Closing the upper end of a ceramic fuse body, this piece also gives the pulling handle its grip. Measure from the blade's centre, in mm, with y to the rear. The body's end is 20.8 wide, from y = −25.5 to 14.5, under a hard gasket. Two ST2.9 pan-head screws stand at (−6.8, 10.8) and (6.8, −19.5). A blade 6 thick and 15 high passes through, round in front and tapered behind, with a foot below that is 17 long and 10 wide. The handle holds a T-shaped lug: neck 6 wide, head 9 to 10 long and at most 10 wide, beginning between y = −28.3 and −26.7. It allows 1.2 to 2.7 of height there, and pulls forward with 125 N, which must go straight to the blade. A spring leg, 5 × 0.12, slides through at y = −21.5, and a 0.15 wire at (0, −14.3). Yearly quantity: 200,000.

One stamping does both jobs: a 1.5 mm plate of aluminium 5052-H32 that runs forward into the lug. Its slot follows the blade's section with 0.05 mm of play, so the pull reaches the blade's edge within the plate and the screws only hold it down.

The neck carries 125 / (6 × 1.5) = 14 MPa. The head is 9.6 mm wide and begins at y = −28 mm. After rounding, its shoulder has 0.7 mm of flat on each side, which bears 60 MPa against a yield of about 190 MPa. Roots of only 0.3 mm leave 1.9 mm of the neck straight for the handle. A rib embossed 0.4 mm outward stiffens the neck and stays within the handle's height.

The leg has a slot of 7 × 1.2 mm, with 3.3 mm of metal in front of it, and the wire a hole of 1.2 mm.

CAD program (CadQuery, mm):

```python
"""Top plate."""

from math import radians, sin, tan
import cadquery as cq

BLADE_T, BLADE_W = 6, 15
BLADE_FRONT_R, BLADE_FLANK_R, BLADE_NOSE_R, LEAD_ANGLE = 2.8, 8, 1.5, 30
FRONT, REAR = -25.5, 14.5
PLATE_W, PLATE_T, PLATE_R = 20.4, 1.5, 0.8
PLATE_BEVEL_X, PLATE_BEVEL_Y = 0.7, 2.5
NECK_W, NECK_R = 6, 0.3  # small roots, so that the handle's slot goes home
LUG_W, LUG_L, LUG_R = 9.6, 9, 1.2
LUG_REACH = 35.5  # from the blade's rear edge to the lug's head: 35 +-0.8 in DIN 43620
RIB_W, RIB_L, RIB_H, RIB_Y = 2.2, 9, 0.4, -29
SLOT_PLAY = 0.05
LEG_SLOT_L, LEG_SLOT_W = 7, 1.2
WIRE_HOLE_D = 1.2
SCREW_HOLE_D = 3.4
SCREWS = [(-6.8, 10.8), (6.8, -19.5)]
LEG_Y = -21.6
WIRE_Y = -14.3
LUG_ROOT = BLADE_W / 2 - LUG_REACH


def mirrored(half):
    """Corners (x, y, radius) of a whole outline from those of its right half."""
    return half + [(-x, y, r) for x, y, r in reversed(half) if x]


def rounded(corners):
    """A sketch through corners (x, y, radius)."""
    points = [corner[:2] for corner in corners]
    sketch = cq.Sketch().polygon(points + points[:1])
    for x, y, r in corners:
        sketch.reset().vertices(cq.selectors.NearestToPointSelector((x, y, 0))).fillet(r)
    return sketch.reset()


def blade_outline(play=0):
    """The blade's section: round in front, tapered behind to open the jaws."""
    half, nose = BLADE_T / 2 + play, BLADE_NOSE_R + play
    apex = BLADE_W / 2 - BLADE_NOSE_R + nose / sin(radians(LEAD_ANGLE))
    flank = apex - half / tan(radians(LEAD_ANGLE))
    return mirrored([(half, -BLADE_W / 2 - play, BLADE_FRONT_R + play), (half, flank, BLADE_FLANK_R + play), (0, apex, nose)])


PLATE_OUTLINE = mirrored([
    (LUG_W / 2, LUG_ROOT - LUG_L, LUG_R), (LUG_W / 2, LUG_ROOT, PLATE_R),
    (NECK_W / 2, LUG_ROOT, NECK_R), (NECK_W / 2, FRONT, NECK_R),
    (PLATE_W / 2 - PLATE_BEVEL_X, FRONT, PLATE_R), (PLATE_W / 2, FRONT + PLATE_BEVEL_Y, PLATE_R),
    (PLATE_W / 2, REAR, PLATE_R)])

blade_opening = cq.Workplane("XY").placeSketch(rounded(blade_outline(SLOT_PLAY))).extrude(PLATE_T)

plate = (
    cq.Workplane("XY")
    .placeSketch(rounded(PLATE_OUTLINE))
    .extrude(PLATE_T)
    .cut(blade_opening)
    .faces(">Z")
    .workplane(origin=(0, 0, 0))
    .pushPoints(SCREWS)
    .hole(SCREW_HOLE_D)
    .pushPoints([(0, WIRE_Y)])
    .hole(WIRE_HOLE_D)
    .pushPoints([(0, LEG_Y)])
    .slot2D(LEG_SLOT_L, LEG_SLOT_W)
    .cutThruAll()
)

# The rib is embossed outward along the lug's neck
rib = (
    cq.Workplane("XY", origin=(0, RIB_Y, 0))
    .slot2D(RIB_L + 2 * RIB_H, RIB_W + 2 * RIB_H, 90)
    .extrude(RIB_H, taper=45)
)

result = plate.union(rib.translate((0, 0, PLATE_T))).cut(rib)
```
